Under a drone's strut hangs a battery holder with a thin printed floor. Between it and the strut's clamps goes a plate that spreads the clamps' pressure and gives the battery strap something to pull on.

Datum: the plate's centre, y along the strut.
1. Above: two clamp blocks, 28 x 8 mm, at y = ±26.5.
2. Four M3 screws pass through at x = ±9.5, y = ±26.5.
3. Below: the holder's floor, 42 x 101 mm, with strap slots at x = 16.5 to 19 on both sides, 19.5 mm long and centred on y = 0.
4. The strap is 16 mm wide and 1 mm thick. It runs over this plate and round a pack 35 mm wide and 115 g.
5. In a flat fall from 1 m, an estimated 300 N acts across the plate.
6. It must not shatter. Five a year, as light as is sensible.

A flat part with holes, five times a year, is milled from sheet. Polycarbonate, 1.5 mm thick, bends in a crash where acrylic would crack, but a laser chars its edges. A 2 mm cutter fits every slot, hole and corner.

The strap should hug the pack, so its slots begin at x = 17.5, exactly half the pack's width. They are 2.5 mm wide and 18.5 mm long for the 16 mm strap, and overlap the holder's slots enough for 1 mm of webbing to run straight down. The strap presses the plate onto the holder's floor, which backs the 4.5 mm strips inside the slots, all but their outer 1 mm over the holder's own slots. With half of the 300 N on each, that edge bends at 150 N x 1 mm / (16 x 1.5² / 6 mm³) = 25 MPa, and polycarbonate yields at about 60.

Between the clamp blocks the plate does little, so a 26 x 40 mm window saves weight there. It ends 2.5 mm short of the blocks, which keep full support. Four 3.4 mm holes take the screws. The outline is 48 x 101 mm with 2 mm corners, so it ends flush with the holder, and the plate weighs 6.6 g. At 130 mm it would run 14.5 mm past the holder at each end, and these ends would carry nothing and add 2.5 g.

The model, in build123d:

```python
"""Battery tray."""

from build123d import *

M3_HOLE = 3.4
SADDLE_X = 9.5
SADDLE_Y = 26.5
TRAY_W, TRAY_L, TRAY_T, TRAY_CORNER = 48, 101, 1.5, 2  # as long as the holder
TRAY_WINDOW = (26, 40)  # between the clamp blocks
BATTERY_W = 35
STRAP_W = 16
STRAP_SLOT = 2.5
SADDLE_SCREWS = [(x, y) for y in (-SADDLE_Y, SADDLE_Y) for x in (-SADDLE_X, SADDLE_X)]

with BuildPart() as tray:
    with BuildSketch():
        RectangleRounded(TRAY_W, TRAY_L, TRAY_CORNER)
        RectangleRounded(*TRAY_WINDOW, TRAY_CORNER, mode=Mode.SUBTRACT)
        with GridLocations(BATTERY_W + STRAP_SLOT, 0, 2, 1):
            SlotCenterToCenter(STRAP_W, STRAP_SLOT, rotation=90, mode=Mode.SUBTRACT)
        with Locations(*SADDLE_SCREWS):
            Circle(M3_HOLE / 2, mode=Mode.SUBTRACT)
    extrude(amount=TRAY_T)

result = tray.part
```
